- Clamps a 20 mm guide rod to the steel front plate of an air cylinder. There are two per unit, 16,000 a year.
- Datum: the plate's front face. A counterbore 22.6 mm across is 7 mm deep; from its floor an 11 mm hole goes 2.5 mm on to the rod's end.
- The rod has an M10 thread, 20 mm deep.
- Tooling lies flat on the plate, so nothing may reach the datum.
- Tightened from the front to 22 N·m, which clamps with about 11 kN.
- The load is mostly steady, with 149 N of side load on the rod.
- Indoor air; it must not rust.

At 16,000 a year with an unusually low, wide head, this is a job for cold heading. The 23MnB4 wire is headed with its socket, the thread is rolled, and the bolt is hardened and tempered to class 8.8, then nickel plated.

- The head is 6 mm high, so it sits 1 mm below the plate's face. The head of an ISO 4762 M10 screw is 10 mm high and would stand out.
- It is 19 mm across and bears, inside its chamfer, on about 171 mm² round the 11 mm hole: 11 kN gives some 64 MPa on the plate.
- The shank is 20 mm long, which puts 17.5 mm into the rod. The 2 mm bare neck stays within the 2.5 mm of plate.
- An 8 mm hexagon socket, 4.2 deep, leaves 1.8 mm of steel above the shank. That thin floor is the price of the low head and the reason to stay at 22 N·m.

CAD program (build123d, mm):

```python
"""Guide bolt. z = 0 is the underside of the head, on the counterbore's floor; the plate's front face is z = 7."""

import math
from build123d import *

EDGE = 0.3  # broken edges
TAN30 = math.tan(math.radians(30))
M10 = (10, 1.5, 8.5)
GUIDE_HEAD_D, GUIDE_HEAD_H, GUIDE_HEAD_R = 19, 6, 0.8
GUIDE_SOCKET_AF, GUIDE_SOCKET_DEEP, GUIDE_SOCKET_MOUTH = 8, 4.2, 9.4
GUIDE_BOLT_L = 20
BOLT_NECK = 2  # unthreaded under the head
BOLT_POINT, BOLT_FILLET = 0.8, 0.5
HANGING = (Align.CENTER, Align.CENTER, Align.MAX)


def half_section(*points):
    """A turned piece's outline, as (diameter, z) corners."""
    with BuildSketch(Plane.XZ) as section:
        Polygon(*[(d / 2, z) for d, z in points], align=None)
    return section.sketch


def rims(part, *places):
    """The round edges of a turned piece at (diameter, z)."""
    return [e for e in part.edges().filter_by(GeomType.CIRCLE) for d, z in places
            if abs(2 * e.radius - d) < 1e-4 and abs(e.arc_center.Z - z) < 1e-4]


def hex_socket(af, deep, mouth, z, rotation=90):
    """With a 120 degree countersink that leads the key in."""
    extrude(hexagon(af, z, rotation), -deep, mode=Mode.SUBTRACT)
    with Locations((0, 0, z)):
        Cone(0, mouth / 2, mouth / 2 * TAN30, align=HANGING, mode=Mode.SUBTRACT)


def hexagon(af, z, rotation=90):
    with BuildSketch(Plane.XY.offset(z)) as sketch:
        RegularPolygon(af / 2, 6, major_radius=False, rotation=rotation)
    return sketch.sketch


def blank_d(thread):
    """The shank's diameter before its thread is rolled."""
    return round(thread[0] - 0.65 * thread[1], 2)


def shank(thread, length):
    """Outline of a rolled shank, from its point up to the head at z = 0."""
    d, neck = thread[0], blank_d(thread)
    return [(0, -length), (d - 2 * BOLT_POINT, -length), (d, BOLT_POINT - length), (d, -BOLT_NECK), (neck, -BOLT_NECK), (neck, 0)]


with BuildPart() as bolt:
    revolve(half_section(*shank(M10, GUIDE_BOLT_L), (GUIDE_HEAD_D, 0), (GUIDE_HEAD_D, GUIDE_HEAD_H), (0, GUIDE_HEAD_H)), Axis.Z)
    fillet(rims(bolt, (blank_d(M10), 0)), BOLT_FILLET)
    chamfer(rims(bolt, (GUIDE_HEAD_D, 0)), EDGE)
    fillet(rims(bolt, (GUIDE_HEAD_D, GUIDE_HEAD_H)), GUIDE_HEAD_R)
    hex_socket(GUIDE_SOCKET_AF, GUIDE_SOCKET_DEEP, GUIDE_SOCKET_MOUTH, GUIDE_HEAD_H, 0)

result = bolt.part
```
